- Closes the open top of a welding robot's pedestal round its turning output, against spatter and dust.
- Datum: the vertical turning axis, at the pedestal's machined rim. The stop lies toward −x.
- Rim: open inside radius 161 mm, outer radius 193 mm. Nine M5 threads on a 352 mm circle, the first at −93°, then every 40°. A 0.5 mm gasket lies on the rim from radius 164 mm outward.
- Output: 150 mm diameter, turning through the middle. The drive's fixed case round it ends 1 mm below the rim.
- Above it turns a hub of radius 93 mm, its underside 9 mm above the rim. The hub has a zero mark that needs a partner at +y.
- A fixed stop block occupies x = −211.5 to −186.5, y = ±42 mm.
- Lifting-eye collars start at radius 193 mm.
- A fitter may lean on the inner edge with 200 N.
- 1,500 a year.

This is a flat ring with no height to spare, so I cut it by laser from 3 mm DC01 and paint it. With the gasket its top lies 3.5 mm above the rim, leaving 5.5 mm under the hub.

The inner edge overhangs the gasket by 87 mm. Taking a 100 mm wide strip, 200 N bends it down 200 × 87³ / (3 × 210,000 × 225) = 0.9 mm, so it stays off the drive's case, 1.5 mm below.

The outside diameter is 378 mm, which clears the lifting collars. The 154 mm centre hole leaves 2 mm round the output. A flat about 72 mm long on the outer edge stays 1 mm in front of the stop block. Nine 5.5 mm holes take the screws.

The 3 mm zero mark sits at radius 97 mm, just outside the hub, where both marks can be seen together.

The model, in build123d:

```python
"""Dish cover. z = 0 is its underside, which lies on the gasket 0.5 mm above the pedestal's rim."""

import math
from types import SimpleNamespace as Sizes
from typing import NamedTuple
from build123d import *

STOCK = 3  # on machined faces of castings
LEAD_IN = 0.5
PITCH = {3: 0.5, 4: 0.7, 5: 0.8, 6: 1, 8: 1.25, 10: 1.5, 12: 1.75, 16: 2, 20: 1.5, 25: 1.5, 32: 1.5}
CLEAR = {3: 3.4, 4: 4.5, 5: 5.5, 6: 6.6, 8: 9, 10: 11, 12: 13.5, 16: 18}  # ISO 273
J1_GEAR = Sizes(flange=220, thick=24, circle=204, count=12, bolt=8, body=182, depth=25, top=36, out_z=50, out=150, out_circle=120, out_bolt=10, out_deep=22,
                out_angles=[5 + 120 * i + 21 * k for i in range(3) for k in (-1, 0, 1)], bore=32, sleeve=40, hub=56, hub_circle=44, hub_bolt=4, hub_end=-39, ratio=63,
                dowel=(8, 20), dowel_at=(-60, 0), grease_way=(0, 40))
DISH_R = 193
DISH_SCREW_CIRCLE = 352
LID_THICK = 3
STOP_X = -199
STOP_THICK = 25
STOP_FOOT = (42, 17)
HUB_R = 93
WAYS = {"+X": (1, 0, 0), "-X": (-1, 0, 0), "+Y": (0, 1, 0), "-Y": (0, -1, 0), "+Z": (0, 0, 1), "-Z": (0, 0, -1)}
DOWN = (Align.CENTER, Align.CENTER, Align.MAX)
CUT = Mode.SUBTRACT


def polar(r, angle, at=(0, 0)):
    return at[0] + r * math.cos(math.radians(angle)), at[1] + r * math.sin(math.radians(angle))


def ring(d, count, start=0, at=(0, 0)):
    return [polar(d / 2, start + 360 * i / count, at) for i in range(count)]


def point(way, level, at=(0, 0)):
    """A point of the face square to an axis; `at` holds the other two coordinates in their order."""
    k = "XYZ".index(way[-1])
    return (*at[:k], level, *at[k:2])


def spot(way, level, at=(0, 0), turn=0):
    """A place on that face, with z out of it and x at an angle within it."""
    return Location(Plane(point(way, level, at), x_dir=point(way, 0, polar(1, turn)), z_dir=WAYS[way]))


def rounded(corners):
    """The outline of a polygon with a radius at each corner."""
    corners = [(*c, 0)[:3] for c in corners]
    if sum(a[0] * b[1] - a[1] * b[0] for a, b in zip(corners, corners[1:] + corners[:1])) < 0:
        corners.reverse()
    circles = []
    for a, (x, y, r), b in zip(corners[-1:] + corners, corners, corners[1:] + corners[:1]):
        heading = math.degrees(math.atan2(y - a[1], x - a[0]))
        turn = (math.degrees(math.atan2(b[1] - y, b[0] - x)) - heading + 180) % 360 - 180
        r = math.copysign(r, turn)
        circles.append((*polar(r / math.cos(math.radians(turn / 2)), heading + 90 + turn / 2, (x, y)), r))
    return circles


def rect(x0, x1, y0, y1, r=0):
    return rounded([(x0, y0, r), (x1, y0, r), (x1, y1, r), (x0, y1, r)])


def disc(d, at=(0, 0)):
    return [(*at, d / 2)]


def corners_of(outline):
    """Each circle with the angle of the outward normal where the band meets it, and the angle that the band turns there."""
    normals = [math.degrees(math.atan2(b[1] - a[1], b[0] - a[0]) - math.acos((a[2] - b[2]) / math.dist(a[:2], b[:2]))) for a, b in zip(outline, outline[1:] + outline[:1])]
    return [(*c, on, (off - on) % 360 if c[2] > 0 else (off - on + 180) % 360 - 180) for c, on, off in zip(outline, normals[-1:] + normals, normals)]


def grown(outline, by, least=1):
    if len(outline) == 1:
        return [(*outline[0][:2], outline[0][2] + by)]
    circles = []
    for x, y, r, on, turn in corners_of(outline):
        new = max(r + by, min(least, r)) if r > 0 else min(r + by, -least) if r < 0 else 0
        circles.append((*polar((r + by - new) / max(math.cos(math.radians(turn / 2)), 0.1), on + turn / 2, (x, y)), new))
    return circles


def sketch(axis, level, outline):
    plane = {"X": Plane.YZ.offset(level), "Y": Plane.XZ.offset(-level), "Z": Plane.XY.offset(level)}[axis[-1]]
    with BuildSketch(plane) as drawn:
        if len(outline) == 1:
            with Locations(outline[0][:2]):
                Circle(outline[0][2])
        else:
            arcs = [[polar(r, on + turn * f, (x, y)) for f in (0, 0.5, 1)] for x, y, r, on, turn in corners_of(outline)]
            with BuildLine():
                for arc, following in zip(arcs, arcs[1:] + arcs[:1]):
                    if math.dist(arc[0], arc[1]) > 1e-4:
                        ThreePointArc(*arc)
                    if math.dist(arc[2], following[0]) > 1e-4:
                        Line(arc[2], following[0])
            make_face()
    return drawn.sketch


def slab(axis, outline, start, end, draft=0, edge=0, mode=Mode.ADD):
    """Extrudes an outline between two levels of an axis; it narrows by the draft, and its far edge may be rounded."""
    with BuildPart() as piece:
        if draft:
            loft([sketch(axis, start, outline), sketch(axis, end, grown(outline, -abs(end - start) * math.tan(math.radians(draft))))], ruled=True)
        else:
            extrude(sketch(axis, start, outline), amount=abs(end - start), dir=point(axis, math.copysign(1, end - start)))
        if edge:
            fillet(piece.faces().sort_by(Axis((0, 0, 0), point(axis, end - start)))[-1].edges(), edge)
    add(piece.part, mode=mode)


def spun(corners, mode=Mode.ADD):
    """Revolves a half section (r, z, corner radius) about z."""
    with BuildPart() as piece:
        revolve(sketch("Y", 0, rounded(corners)), Axis.Z)
    add(piece.part, mode=mode)


class Facing(NamedTuple):
    """An open face, milled flat over (x0, x1, y0, y1)."""
    name: str
    way: str
    level: float
    area: tuple
    stock: float = STOCK + 1


class Pocket(NamedTuple):
    name: str
    way: str
    level: float
    outline: list
    depth: float


class Bore(NamedTuple):
    """A round seat. cored: the diameter that is free before; fit: finished to H7, with a lead-in."""
    name: str
    way: str
    level: float
    at: tuple
    d: float
    depth: float
    cored: float = 0
    fit: bool = False


class Drill(NamedTuple):
    """kind: drill, tap, ream, mark (pointed bottom) or sink (flat bottom). frame: where a slanted face lies."""
    name: str
    way: str
    level: float
    points: list
    d: float
    depth: float
    kind: str = "drill"
    frame: Location = Location()


def zero_mark(way, level, at, depth=1.5):
    """At each joint two of these face each other at 0 degrees; they tell the motor's turn for mastering"""
    return Drill("zero mark", way, level, [at], 3, depth, "mark")


def machine(features):
    """Cuts a list of features from the part that is being built."""
    for f in features:
        outward = int(f.way[0] + "1")
        if isinstance(f, Facing):
            slab(f.way, rect(*f.area), f.level, f.level + outward * f.stock, mode=CUT)
        elif isinstance(f, Pocket):
            slab(f.way, f.outline, f.level, f.level - outward * f.depth, mode=CUT)
        elif isinstance(f, Bore):
            r = f.d / 2
            with Locations(spot(f.way, f.level, f.at)):
                spun([(0, 0), (0, -f.depth), (r, -f.depth), *([(r, -LEAD_IN), (r + LEAD_IN, 0)] if f.fit else [(r, 0)])], CUT)
        else:
            with Locations(*[f.frame * spot(f.way, f.level + outward * 0.5, p) for p in f.points]):
                if f.kind == "tap":
                    r, core, end = f.d / 2, (f.d - PITCH[f.d]) / 2, -f.depth - 0.5
                    spun([(0, 0), (0, end - 2 * PITCH[f.d]), (core, end - 2 * PITCH[f.d]), (core, end), (r, end), (r, 0)], CUT)
                elif f.kind == "mark":
                    spun([(0, 0), (0, -f.depth - 0.5 - 0.3 * f.d), (f.d / 2, -f.depth - 0.5), (f.d / 2, 0)], CUT)
                else:
                    Cylinder(f.d / 2, f.depth + 0.5, align=DOWN, mode=CUT)


class Panel(NamedTuple):
    """A flat of a sheet piece. cuts: outlines cut from it; folds: (from, to, angle, panel) along its edges, counter-clockwise."""
    outline: list
    cuts: list = []
    folds: list = []


class Sheet(NamedTuple):
    thick: float
    panel: Panel
    radius: float = 0


def holes(d, points):
    return [disc(d, p) for p in points]


def fold(sheet):
    """Builds a sheet piece on z = 0. A flange's x runs along its bend from the middle, and its y away from it."""
    flats = [(sheet.panel, Location())]
    while flats:
        panel, place = flats.pop()
        with BuildPart() as flat:
            with BuildSketch():
                add(sketch("Z", 0, panel.outline))
                for cut in panel.cuts:
                    add(sketch("Z", 0, cut), mode=CUT)
            extrude(amount=sheet.thick, dir=(0, 0, 1))
            for a, b, angle, flange in panel.folds:
                edge = Pos((a[0] + b[0]) / 2, (a[1] + b[1]) / 2) * Rot(0, 0, math.degrees(math.atan2(a[1] - b[1], a[0] - b[0])))
                centre, half = sheet.thick + sheet.radius if angle > 0 else -sheet.radius, math.dist(a, b) / 2
                revolve(edge * sketch("Y", 0, rect(-half, half, 0, sheet.thick)), Axis((0, 0, centre), (angle, 0, 0)).located(edge), abs(angle))
                flats.append((flange, place * edge * Pos(0, 0, centre) * Rot(angle, 0, 0) * Pos(0, 0, -centre)))
        add(place * flat.part)


DISH_SCREWS = ring(DISH_SCREW_CIRCLE, 9, -93)
DISH_COVER = Sheet(LID_THICK, Panel(disc(2 * DISH_R - 8), [disc(J1_GEAR.out + 4), rect(-220, STOP_X + STOP_THICK / 2 + 1, -STOP_FOOT[0] - 3, STOP_FOOT[0] + 3, 2), *holes(CLEAR[5], DISH_SCREWS)]))
DISH_COVER_CUTS = [zero_mark("+Z", LID_THICK, (0, HUB_R + 4), 0.5)]
sheet = DISH_COVER
features = DISH_COVER_CUTS

with BuildPart() as piece:
    fold(sheet)
    machine(features)

result = piece.part
```
